The head of a glass lifter swings 90 degrees to each side about an upright 40 mm kingpin, and this plate is the lower of the two jaws that hold the pin. It also locks the swing, every 30 degrees: a 16 mm spring plunger on the swinging part drops 12 mm into it, its last 2 mm tapered, 126 mm from the kingpin and 45 degrees off straight ahead, to the left as seen from the front, when the head is centred. Two upright ears, 15 mm thick with inner faces 64 mm apart, have their lower edges on the plate's level, from 52 to 95 mm behind the kingpin. With 800 kg of glass the head can turn on the lock with 2.7 kN m, and the jaws, 285 mm apart, take 9.5 kN each sideways. The swinging part stands on this lower jaw, which so carries the glass's weight of 7.85 kN as well. It is used outdoors, and 150 are made yearly.

Jaw and lock plate can be one piece, so I cut both from 15 mm S355 by laser and weld it under the ears. Seven 17 mm holes on the 126 mm radius cover 90 degrees each way. They are 1 mm over the plunger, so that it drops in when the head is turned by hand. The lock sees 2.7 / 0.126 = 21 kN, which presses 21,400 / (10 x 16) = 134 MPa on the plate, as only 10 mm of the plunger's full diameter stand in it; S355 yields at 355 MPa. The glass's weight, 52 mm ahead of the ears, bends the plate with 7,850 x 52 / (94 x 15² / 6) = 116 MPa, even if only a strip as wide as the two ears carries it. The outline is a 146 mm radius, 11.5 mm beyond the holes. At the back it is cut off straight 117 mm behind the kingpin, with a notch to 90 mm between and under the ears, which overhang it by 5 mm. The kingpin's hole is bored to 40 mm after welding, in line with the upper jaw. There 9.5 kN presses only 16 MPa, but the lock's 21 kN comes back through the kingpin and presses 21,400 / (15 x 40) = 36 MPa, which is still low.

The part in build123d (millimetres):

```python
"""Index plate. The yoke's lower jaw, drawn from the kingpin, with a hole for the swing lock every 30 degrees. The front is -y; the underside is at z = 0."""

import math
from build123d import *

SWING = 90
PLATE_T = 15
EAR_X = 32
KINGPIN_H = 195
INDEX_R = 146
SWING_LOCK_R = 126
SWING_LOCK_ANGLE = 45
LOCK_HOLE = 17


def polar(r, angle):
    return r * math.cos(math.radians(angle)), r * math.sin(math.radians(angle))


SWING_LOCK = (-polar(SWING_LOCK_R, SWING_LOCK_ANGLE)[1], -polar(SWING_LOCK_R, SWING_LOCK_ANGLE)[0])  # x, y from the kingpin


def path(corners, closed=True):
    """Lines through corners (x, y); a corner (x, y, r) is rounded."""
    points, runs = [Vector(c[0], c[1]) for c in corners], []
    for k, (corner, p) in enumerate(zip(corners, points)):
        if len(corner) == 2:
            runs.append((p, None, p))
            continue
        a, b = (points[k - 1] - p).normalized(), (points[(k + 1) % len(points)] - p).normalized()
        half = math.radians(a.get_angle(b)) / 2
        runs.append((p + a * corner[2] / math.tan(half), p + (a + b).normalized() * corner[2] * (1 / math.sin(half) - 1), p + b * corner[2] / math.tan(half)))
    edges = []
    for k, (start, middle, end) in enumerate(runs):
        if middle is not None:
            edges.append(Edge.make_three_point_arc(start, middle, end))
        following = runs[(k + 1) % len(runs)][0]
        if (closed or k + 1 < len(runs)) and (following - end).length > 1e-6:
            edges.append(Edge.make_line(end, following))
    return Wire(edges)


def outline(*corners, mode=Mode.ADD):
    """Sketches a polygon with rounded corners."""
    face = Face(path(corners))
    add(face if face.normal_at().Z > 0 else -face, mode=mode)


def holes(d, *spots):
    """Sketches round holes."""
    with Locations(*spots):
        Circle(d / 2, mode=Mode.SUBTRACT)


lock = math.degrees(math.atan2(SWING_LOCK[1], SWING_LOCK[0]))
with BuildPart() as part:
    with BuildSketch():
        Circle(INDEX_R)
        half = [(EAR_X + PLATE_T + 8, KINGPIN_H - 105, 5), (EAR_X + PLATE_T + 18, KINGPIN_H - 78), (INDEX_R, KINGPIN_H - 78), (INDEX_R, INDEX_R)]
        outline(*half, *[(-x, *rest) for x, *rest in reversed(half)], mode=Mode.SUBTRACT)
        holes(40, (0, 0))
        holes(LOCK_HOLE, *[polar(SWING_LOCK_R, lock + a) for a in range(-SWING, SWING + 1, 30)])
    extrude(amount=PLATE_T)

result = part.part
```
